A balancer rod pulls on a robot's lower arm through a spherical bearing. We need the shaft that carries this bearing, one per arm, 400 a year.

Datum is the bearing's middle plane; positive is towards the arm. The bearing's inner ring is 35 mm in bore and 25 mm wide. The arm has a through bore of 48 mm from +39 to +129 mm, then opens into a 75 mm recess. The recess's floor has four M6 threads, evenly spaced on a 62 mm circle. A sealing cap fills the recess from +149 mm outwards.

The rod pulls square to the shaft with up to 36 kN, and its direction swings as the arm moves. The shaft must sit without play and not turn or creep. It goes in from the recess side after the arm is mounted, and must come out the same way in service, when nobody can reach its inner end. The balancer's springs still pull with about 17 kN when the arm is upright; a jack screw in the balancer's end cover takes that load while the shaft goes in or out.

The shaft is a cantilever: 36 kN acts 39 mm from the arm's face, so 1,400 N·m bends it where it enters. At 46 mm diameter that is about 150 MPa, reversing in direction as the arm moves. I choose 42CrMo4, turned from bar.

The diameters fall towards the bearing so that everything passes through the 48 mm bore: 48 in the arm, 46 up to the bearing, 35 under its ring. The step at +12.5 mm locates the ring. A 4 mm nose of 33.6 mm enters the ring first.

Both seats are ground in one holding, each 0.01 mm over its hole. That takes out the play but lets the shaft be drawn. A head of 73 × 8 mm lies in the recess with four M6 screws, which stop creep and turning. An M16 thread in its centre takes a puller, since the shaft cannot be driven out from inside. The jack screw must hold the springs before the puller is used, or the rod jumps as the shaft leaves the ring.

The part in FreeCAD (millimetres):

```python
"""Eye shaft, along z towards the arm. The bearing's middle plane, the brief's datum, is at z = BALANCER_Y = 105."""

import math
import FreeCAD as App
import Part
from FreeCAD import Vector

PITCH = {16: 2}  # ISO 261
CLEARANCE = {6: 6.6}  # ISO 273


def polar(radius, angle):
    return radius * math.cos(math.radians(angle)), radius * math.sin(math.radians(angle))


def bolt_circle(d, count):
    return [polar(d / 2, 360 * k / count) for k in range(count)]


LIGHT_PRESS = 0.01  # shaft over hole, on pins that screws keep in and a puller draws out
BEARING_FIT = 0.01  # k5 shaft over an inner ring
BALANCER_Y = 105
ARM_INNER = 143
EYE_SHAFT_SEAT, EYE_SHAFT_HEAD, EYE_CAP = 48, ARM_INNER + 91, (75, 8)  # the shaft goes in and comes out through the arm
EYE_SHAFT_TOP = EYE_SHAFT_HEAD + 8
EYE_SHAFT_SCREWS = bolt_circle(62, 4)
EYE_BEARING = (35, 55, 25)
EYE_RING = (BALANCER_Y - EYE_BEARING[2] / 2, BALANCER_Y + EYE_BEARING[2] / 2)
# steps of (diameter, z where it ends)
EYE_SHAFT = [(EYE_BEARING[0] - 1.4, EYE_RING[0]), (EYE_BEARING[0] + BEARING_FIT, EYE_RING[1]), (EYE_SHAFT_SEAT - 2, ARM_INNER + 1),
             (EYE_SHAFT_SEAT + LIGHT_PRESS, EYE_SHAFT_HEAD), (EYE_CAP[0] - 2, EYE_SHAFT_TOP)]


def spun(profile):
    """A body of revolution about z through (radius, z)."""
    points = [Vector(r, 0, z) for r, z in profile]
    face = Part.Face(Part.makePolygon(points + points[:1]))
    return face.revolve(Vector(0, 0, 0), Vector(0, 0, 1), 360)


def contour(start, steps, edge):
    """The (radius, z) line of turned steps, with a chamfer on each free edge."""
    line, z0 = [], start
    for k, (d, z1) in enumerate(steps):
        before, after = ((d - steps[j][0]) / 2 if 0 <= j < len(steps) else math.inf for j in (k - 1, k + 1))
        first, last = min(edge, max(before, 0)), min(edge, max(after, 0))
        if first > 0:
            line.append((d / 2 - first, z0))
        line += [(d / 2, z0 + first), (d / 2, z1 - last)]
        if last > 0:
            line.append((d / 2 - last, z1))
        z0 = z1
    return line


def puller_thread(top, d=16, depth=28, thread=24):
    """In the head of a pressed pin, to draw it out"""
    r, core = d / 2, (d - PITCH[d]) / 2
    tip = depth + core * math.tan(math.radians(31))
    return spun([(0, top), (0, top - tip), (core, top - depth), (core, top - thread), (r, top - thread), (r, top)])


start = EYE_RING[0] - 4
shaft = spun(contour(start, EYE_SHAFT, edge=0.3) + [(0, EYE_SHAFT_TOP), (0, start)])
holes = [Part.makeCylinder(CLEARANCE[6] / 2, EYE_SHAFT_TOP - EYE_SHAFT_HEAD + 1, Vector(x, y, EYE_SHAFT_HEAD - 1))
         for x, y in EYE_SHAFT_SCREWS]

result = shaft.cut([puller_thread(EYE_SHAFT_TOP)] + holes)
Part.show(result)
```
